- Job: hold the outer ring of a crossed-roller bearing under a robot's wrist, so that the hand can turn ±120° below it.
- Datum: the face of the plate on which the ring stands. That plate and the wrist above it measure 47 × 43.
- Bearing: 31 outside, 5 wide. The outer ring's end face starts at 27 diameter; the inner ring, up to 24.5, turns.
- Threads in the wrist: four M3 at ±19 and ±16 from the axis, reached from the hand's side. Their heads are 5.7 across and 1.65 high.
- The hand's yoke sweeps past at 7 from the datum; a 23 mm ring turns in the middle.
- Loads: 10 N·m of tilting, with the wrist servo at stall and the hand held fast, and 60 N of pull.
- The ring must have no play.
- Four a year, for outdoor use in bark dust.

A ring without play has to be clamped, so this is a plate with a lip. The blank is laser-cut from 6 mm 6061 to the wrist's outline of 47 × 43 and then milled from both sides.

From one side comes the seat, 30.99 mm for a light press and 4.8 deep for a ring of 5. The carrier therefore stops 0.2 mm short of the plate, and the screws' force goes into the ring. The lip that remains is 1.2 mm thick with a 27.5 mm bore. It bears on the outer ring only and clears the turning parts inside. At 10 N·m it takes roughly 10,000 / 27 = 370 N on one side.

From the other side come the screw holes, with counterbores 2 mm deep that sink the 1.65 mm heads. The top face is then 6.2 mm from the datum, 0.8 mm clear of the yoke.

The part in CadQuery (millimetres):

```python
"""Bearing carrier. Its lip clamps the outer ring on the bearing plate. The crossed rollers bear the hand's tilting moment and pull, and the servo above them only turns it.

Z = 0 is the carrier's face toward the plate, 0.2 from the datum, and Z points to the hand."""

import cadquery as cq

M3_CLEAR = 3.4
M3_BORE_D = 6.2
LEAD_IN = 0.5
WRIST_SIZE = (47, 43)
WRIST_R = 2
TURN_D = 31
TURN_W = 5
TURN_SHOULDERS = (23, 27.5)
BEARING_PRESS, TURN_NIP = 0.01, 0.2  # the seat's interference on diameter; how far the carrier stops short of the plate, so that its screws clamp the ring
CARRIER_T = 6
CARRIER_GRID = (38, 32)
CARRIER_GRIP = 4

carrier = (
    cq.Workplane("XY")
    .box(*WRIST_SIZE, CARRIER_T, centered=(True, True, False))
    .edges("|Z")
    .fillet(WRIST_R)
    .faces(">Z")
    .workplane(origin=(0, 0, 0))
    .hole(TURN_SHOULDERS[1])
    .faces("<Z")
    .workplane(origin=(0, 0, 0))
    .cskHole(TURN_D - BEARING_PRESS, TURN_D + 2 * LEAD_IN, 90, depth=TURN_W - TURN_NIP)
    .faces(">Z")
    .workplane(origin=(0, 0, 0))
    .rarray(*CARRIER_GRID, 2, 2)
    .cboreHole(M3_CLEAR, M3_BORE_D, CARRIER_T - CARRIER_GRIP)
)

result = carrier
```
